Inside a spring-closed hand, this crank passes the spring's torque to the thumb, and lets the cable turn it back. Positions are from the shaft's centre, palm side and up the arm positive, hand shut; depths are from the front plate's inner face.

- Shaft: 6.98 mm, joined by a 2 mm spring pin at depth 4.0, driven in from the side. The front bush's flange ends at depth 1.0.
- Thumb link: pin with a 4.03 mm seat at (−10, 8); link at depth 5.2–7.2.
- Cable lever's link: the same pin at (−7, −9); link at depth 12.4–14.4.
- A neighbouring pin's 7 mm head, centred at (−9, −15), reaches to depth 8.2. Crank and neighbour together have 0.6 mm of end play.

The spring gives up to 1.55 N m. The thumb's link can load its pin with 272 N. Greased; 200 a year.

The two links lie on opposite faces, so one plate 5 mm thick fits between them with a pin pressed in from each side. The arms are 12.8 mm to the thumb's pin and 11.4 mm to the lever's. Eyes of 4 mm radius leave 2 mm round each seat.

A 10 mm hub runs forward to the front bush's flange, making 11.2 mm in all. It steadies the crank on its shaft, sets its end play, and gives the spring pin a place clear of the links. At 1.55 N m the pin presses on each side with 1.55 / 0.007 = 221 N; on a 1.5 mm wall and 2 mm pin that is 74 MPa, well within brass.

The lever pin's eye and the neighbour's 7 mm head overlap when the hand is shut: their centres are 6.3 mm apart and their radii add up to 7.5. A step 1.7 mm deep across the lower front face leaves 0.8 mm between them, more than the end play.

Hub, step and seats are milled from one side in C360.

The model, in FreeCAD:

```python
"""Rotor: the crank. From the shaft's centre, x runs to the palm side and y up the arm.
z = 0 is the back face, at depth 12.3, and z runs forward. The _Y levels count backward from a plane at depth 16.5."""

import math
import FreeCAD as App
import Part
from FreeCAD import Vector

SIDE_PLAY = 0.1
PLATE_D = 49
FRAME_T = 4
FRAME_FRONT = -20.5
BLOCK_FRONT = FRAME_FRONT + FRAME_T
ROTOR_PIVOT = Vector(3, -32, 0)
CRANK_PIN = Vector(-7, -24, 0)
RETURN_PIN = Vector(-4, -41, 0)
PIN_SEAT_D = 4
LINER_FLANGE_T = 1
TAIL_T = 4
LINK_T = 2
ROTOR_T = 5
EYE_R = 4
BOSS_R = 6.5
THUMB_Y = BLOCK_FRONT + SIDE_PLAY + LINER_FLANGE_T
LINK_Y = THUMB_Y + TAIL_T + SIDE_PLAY
ROTOR_Y = LINK_Y + LINK_T + SIDE_PLAY
SHAFT_D = 7
ROTOR_HUB_D = 10
ROTOR_PIN_D = 2
ROTOR_PIN_Y = -12.5
ROTOR_STEP_AT, ROTOR_STEP = -8, 1.7  # below the hub, a step clears the neighbouring pin's head, also with all the end play of crank and neighbour


def toward(angle, length=1):
    a = math.radians(angle)
    return Vector(length * math.cos(a), length * math.sin(a), 0)


def bearing(v):
    return math.degrees(math.atan2(v.y, v.x))


def circle(at, radius):
    return (at.x, at.y, radius)


def heading(a, b):
    """Direction of the line that leaves circle a and meets circle b."""
    step = Vector(b[0] - a[0], b[1] - a[1], 0)
    return bearing(step) + math.degrees(math.asin((a[2] - b[2]) / step.Length))


def outline(circles, origin=Vector()):
    """The face that a taut band round the circles encloses."""
    ways = [heading(a, b) for a, b in zip(circles, circles[1:] + circles[:1])]
    on = lambda c, way: Vector(c[0], c[1], 0) - origin + toward(way - 90, c[2])
    edges = []
    for k, c in enumerate(circles):
        middle = ways[k - 1] + (ways[k] - ways[k - 1]) % 360 / 2
        edges.append(Part.Arc(on(c, ways[k - 1]), on(c, middle), on(c, ways[k])).toShape())
        edges.append(Part.LineSegment(on(c, ways[k]), on(circles[(k + 1) % len(circles)], ways[k])).toShape())
    return Part.Face(Part.Wire(edges))


def drill(piece, diameter, *points):
    """The piece with holes through it."""
    for p in points:
        piece = piece.cut(Part.makeCylinder(diameter / 2, 2 * PLATE_D, p - Vector(0, 0, PLATE_D)))
    return piece


ROTOR_HUB_L = ROTOR_Y - THUMB_Y
ROTOR_OUTLINE = [circle(ROTOR_PIVOT, BOSS_R), circle(CRANK_PIN, EYE_R), circle(RETURN_PIN, EYE_R)]
ROTOR_PIN_Z = ROTOR_Y + ROTOR_T - ROTOR_PIN_Y

rotor = outline(ROTOR_OUTLINE, ROTOR_PIVOT).extrude(Vector(0, 0, ROTOR_T))
rotor = rotor.fuse(Part.makeCylinder(ROTOR_HUB_D / 2, ROTOR_T + ROTOR_HUB_L)).removeSplitter()
rotor = rotor.cut(Part.makeBox(PLATE_D, PLATE_D, ROTOR_STEP,
                               Vector(-PLATE_D / 2, ROTOR_STEP_AT - PLATE_D, ROTOR_T - ROTOR_STEP)))
rotor = drill(rotor, SHAFT_D, Vector(0, 0, 0))
rotor = drill(rotor, PIN_SEAT_D, CRANK_PIN - ROTOR_PIVOT, RETURN_PIN - ROTOR_PIVOT)
rotor = rotor.cut(Part.makeCylinder(ROTOR_PIN_D / 2, 2 * ROTOR_HUB_D,
                                    Vector(-ROTOR_HUB_D, 0, ROTOR_PIN_Z), Vector(1, 0, 0)))

result = rotor
Part.show(result)
```
